The brow is the sloping front of a driverless tractor's hood, and carries its emergency stop button. 120 are needed a year.

- In plan the nose is a bow of 520 mm radius, with 85 mm corner radii, 520 mm wide overall. Measure from its tip, on the centre line, and from the floor.
- A flat hood top, its upper face 322 mm high, meets the brow 140 mm behind the tip on the centre line. Its front edge will be cut to suit.
- An upright front band follows the outline. Its top edge will be trimmed to the brow's underside. At the tip the brow should be 280 to 300 mm high.
- Both neighbours are 2 mm stainless sheet.
- The stop button sits 77 mm behind the tip. It needs a 22.3 mm hole and a seat for a flat 70 mm disc, and should lean toward a person in front.
- The surface is wiped wet daily. No press tools are available.

Wet wiping and the neighbours point to the same 2 mm stainless 304, which welds to both and needs no paint. The blank is laser cut from brushed sheet.

A slope of 13° drops 140 × tan 13° = 32 mm, which puts the front edge at 290 mm and leans the button forward.

Across its width the brow is part of a cylinder of 2,300 mm radius whose axis leans with the slope. It curves one way only, so plain rolls can form it. The radius is large enough for the button: under the 70 mm disc the sheet falls away by only 35²/(2 × 2,300) = 0.27 mm. The hole is square to the sheet, so the button's nut seats evenly.

Because the cylinder falls toward the sides, it meets the flat top in a curve that runs back about 65 mm from the centre line to each side.

The part in CadQuery (millimetres):

```python
"""Brow.

x runs forward from the vehicle's tail, so the nose's tip lies at x = 1635; y runs to the left from the centre line, z up from the floor.
"""

from math import asin, atan2, cos, hypot, radians, sin, sqrt, tan
import cadquery as cq

LENGTH = 1635
HALF = 260
DECK = 340
SKIN = 2
NOSE_BOW, NOSE_CORNER = 520, 85  # radii in plan
LINK = 3  # flat between two rolled radii
NOSE_TOP = 322
CREASE_X, BROW_SLOPE, BROW_RADIUS = 1495, 13, 2300
SLOT_TOP = 173
STOP_HOLE = 22.3
STOP_X = 1558


def plan():
    """The outline of the body's front half from above: a bow between two corner radii."""
    a = asin((HALF - NOSE_CORNER) / hypot(NOSE_BOW - NOSE_CORNER, LINK)) - atan2(LINK, NOSE_BOW - NOSE_CORNER)
    end_x, end_y = LENGTH - NOSE_BOW + NOSE_BOW * cos(a), NOSE_BOW * sin(a)
    start_x, start_y = end_x - LINK * sin(a), end_y + LINK * cos(a)
    side_x = start_x - NOSE_CORNER * cos(a)
    return (
        cq.Workplane("XY", origin=(0, 0, SLOT_TOP))
        .moveTo(LENGTH / 2, -HALF)
        .lineTo(side_x, -HALF)
        .tangentArcPoint((start_x, -start_y), relative=False)
        .lineTo(end_x, -end_y)
        .threePointArc((LENGTH, 0), (end_x, end_y))
        .lineTo(start_x, start_y)
        .tangentArcPoint((side_x, HALF), relative=False)
        .lineTo(LENGTH / 2, HALF)
        .close()
    )


def brow_roll(inset):
    """The leaning cylinder that the brow is rolled to."""
    crown = cq.Location((CREASE_X, 0, NOSE_TOP), (0, BROW_SLOPE, 0))
    roll = cq.Workplane("YZ", origin=(-HALF, 0, -BROW_RADIUS)).circle(BROW_RADIUS - inset).extrude(2 * HALF)
    return cq.Workplane(obj=roll.val().moved(crown))


def before_crease():
    """In plan, all that lies ahead of the curve in which the brow meets the flat nose top."""
    y = HALF + 5
    x = CREASE_X - (BROW_RADIUS - sqrt(BROW_RADIUS ** 2 - y ** 2)) / sin(radians(BROW_SLOPE))
    return (
        cq.Workplane("XY", origin=(0, 0, SLOT_TOP))
        .moveTo(x, -y)
        .lineTo(LENGTH + 5, -y)
        .lineTo(LENGTH + 5, y)
        .lineTo(x, y)
        .threePointArc((CREASE_X, 0), (x, -y))
        .close()
    )


STOP_PLACE = cq.Location((STOP_X, 0, NOSE_TOP - (STOP_X - CREASE_X) * tan(radians(BROW_SLOPE))), (0, BROW_SLOPE, 0))

room = (
    plan()
    .extrude(DECK - SLOT_TOP)
    .intersect(before_crease().extrude(DECK - SLOT_TOP))
    .intersect(brow_roll(SKIN))
)
stop_hole = cq.Workplane("XY").cylinder(4 * SKIN, STOP_HOLE / 2).val().moved(STOP_PLACE)
brow = cq.Workplane(obj=room.faces(">Z").val().thicken(SKIN)).cut(cq.Workplane(obj=stop_hole))

result = brow
```
